Four identical legs hold a 143 g toy quadcopter off the floor, and beginners land it hard.

Datum: the floor straight below the rotor axis, x outward along the arm.

- Meet a flat seat under the arm at 28 mm height, about 18 x 5.4 mm, centred on x = -32.
- Fit the pocket in that seat: 10.16 x 3.66 mm at its mouth, 5.6 deep, sides leaning in 0.6°, outboard corners rounded. Its roof is 1.1 mm thick and can be reached from inside the arm before the body is closed. It has a 2 mm hole at x = -31 for a screw, and a 2.6 mm one at x = -35 that clears the scar of the leg's gate.
- Set the foot at least 10 mm outboard of the pocket's centre, for a wide stance.
- Carry 8 N on the foot from any side.
- It must go in only the right way round.
- 200,000 a year, for use indoors and on grass.

A leg should bend and spring back, so polypropylene suits it better than a stiffer, more brittle plastic. It is injection moulded lying on its side, which lets the curved outline draw freely; only the screw's pilot lies across the draw and needs a sliding core.

The top is 17.3 x 4.4 mm and covers most of the seat. From there the leg sweeps outward and tapers to a foot 4.5 mm long, centred 14.7 mm outboard of the pocket.

A solid tenon of 10 x 3.5 mm fills the pocket with 0.16 mm of play. Only its outboard end is round, so a reversed leg won't enter. A sideways 8 N at the floor bends the tenon's root with 8 × 28 = 224 N mm; over about 19 mm³, with two corners rounded, that is 12 MPa, well below polypropylene's yield.

A pilot runs down the tenon for a 1.7 x 6 mm screw from inside the arm. It bites 4.7 mm, and no screw head shows outside.

The tenon is 5.4 mm tall, which leaves 0.2 mm under the pocket's roof. At the pocket's full depth of 5.6 mm, one moulded slightly long would hold the leg off its seat.

CAD program (CadQuery, mm):

```python
"""Leg."""

import math
import cadquery as cq

SEAM = 35  # the body's seam above the floor; LEG_SCREW_Z is measured from it
SCREW_L = 6
PILOT = 1.35
LEAD_IN = 0.3
LEG = [(0, -19.5, -15, 1.3), (1.3, -20.6, -14.4, 2), (7, -22.8, -16.3, 2), (14, -26.6, -18.6, 2.05), (21, -32, -20.9, 2.1), (28, -40.5, -23.2, 2.2)]
LEG_H = LEG[-1][0]
TENON_X = -32
TENON_L = 10
TENON_W = 3.5
TENON_H = 5.4  # 0.2 less than the mortise's depth, so the leg meets its seat first
TENON_ROUND = 1.5
LEG_SCREW_X, LEG_SCREW_Z = TENON_X + 1, -0.3  # driven down through the mortise's roof


def tan(degrees):
    return math.tan(math.radians(degrees))


def section(z, x0, x1, t, slope, fullness=2.4):
    """The outline across Z at z. Fullness 2 is an ellipse; both halves lean in from the middle, for draft."""
    x, half, edges = (x0 + x1) / 2, (x1 - x0) / 2, []
    lean = min(slope * t, 0.6 * half)
    turns = [k * math.pi / 400 for k in range(401)]
    rise = [abs(math.sin(a)) ** (2 / fullness) if 0 < k < 400 else 0 for k, a in enumerate(turns)]
    for high in (t, -t):
        fine = [
            cq.Vector(x + (half - lean * r) * math.copysign(abs(math.cos(a)) ** (2 / fullness), math.cos(a)), high * r, z)
            for a, r in zip(turns, rise)
        ]
        run = [0]
        for a, b in zip(fine, fine[1:]):
            run.append(run[-1] + (b - a).Length)
        points = [fine[0]]
        for k in range(1, 12):
            s = run[-1] * k / 12
            i = max(j for j in range(400) if run[j] <= s)
            points.append(fine[i] + (fine[i + 1] - fine[i]) * ((s - run[i]) / (run[i + 1] - run[i])))
        points.append(fine[-1])
        ways = [cq.Vector(-lean, way * high, 0).normalized() * (run[-1] / 12) for way in (1, -1)]
        edges.append(cq.Edge.makeSpline(points, tangents=ways, parameters=list(range(13)), scale=False))
    return cq.Wire.assembleEdges(edges)


def even(rows, count):
    """Rows at even steps, on curves that pass through the given ones and never overshoot them."""
    steps = [math.hypot(b[0] - a[0], max(abs(v - u) for u, v in zip(a[1:], b[1:]))) for a, b in zip(rows, rows[1:])]
    rates = [[(v - u) / h for u, v in zip(a, b)] for a, b, h in zip(rows, rows[1:], steps)]
    slopes = [rates[0], *([2 * p * q / (p + q) if p * q > 0 else 0 for p, q in zip(a, b)] for a, b in zip(rates, rates[1:])), rates[-1]]
    out = []
    for i in range(count):
        s, k = i * sum(steps) / (count - 1), 0
        while k < len(steps) - 1 and s > steps[k]:
            s, k = s - steps[k], k + 1
        t, h = s / steps[k], steps[k]
        out.append([(1 + 2 * t) * (1 - t) ** 2 * a + t * (1 - t) ** 2 * h * p + t * t * (3 - 2 * t) * b + t * t * (t - 1) * h * q
                    for a, b, p, q in zip(rows[k], rows[k + 1], slopes[k], slopes[k + 1])])
    return out


def body(rows):
    """A smooth solid along Z through rows (z, x0, x1, half thickness)."""
    near = [(rows[max(k - 1, 0)], rows[min(k + 1, len(rows) - 1)]) for k in range(len(rows))]
    steep = [min(math.hypot(1, max(abs(b[1] - a[1]), abs(b[2] - a[2])) / (b[0] - a[0])), 4) for a, b in near]
    return cq.Solid.makeLoft([section(*r, tan(1.5) * s) for r, s in zip(rows, steep)])


def tenon(root):
    """A leg's tenon. Only the outboard end is round, so a leg goes in one way."""
    plan = cq.Sketch().rect(TENON_L, TENON_W).vertices(">X").fillet(TENON_ROUND).reset()
    return cq.Workplane("XY", origin=(TENON_X, 0, root)).placeSketch(plan).extrude(TENON_H, taper=0.6)


def leg_pilot(end):
    tip = SEAM + LEG_SCREW_Z - SCREW_L - 0.8
    r, h = (PILOT - 0.1) / 2, end - tip
    return cq.Solid.makeCone(r, r + h * tan(0.6), h, cq.Vector(LEG_SCREW_X, 0, tip))


top = LEG_H + TENON_H
leg = (
    tenon(LEG_H)
    .faces(">Z")
    .chamfer(LEAD_IN)
    .union(cq.Workplane(obj=body(even(LEG, 26))))
    .cut(cq.Workplane(obj=leg_pilot(top)))
)

result = leg
```
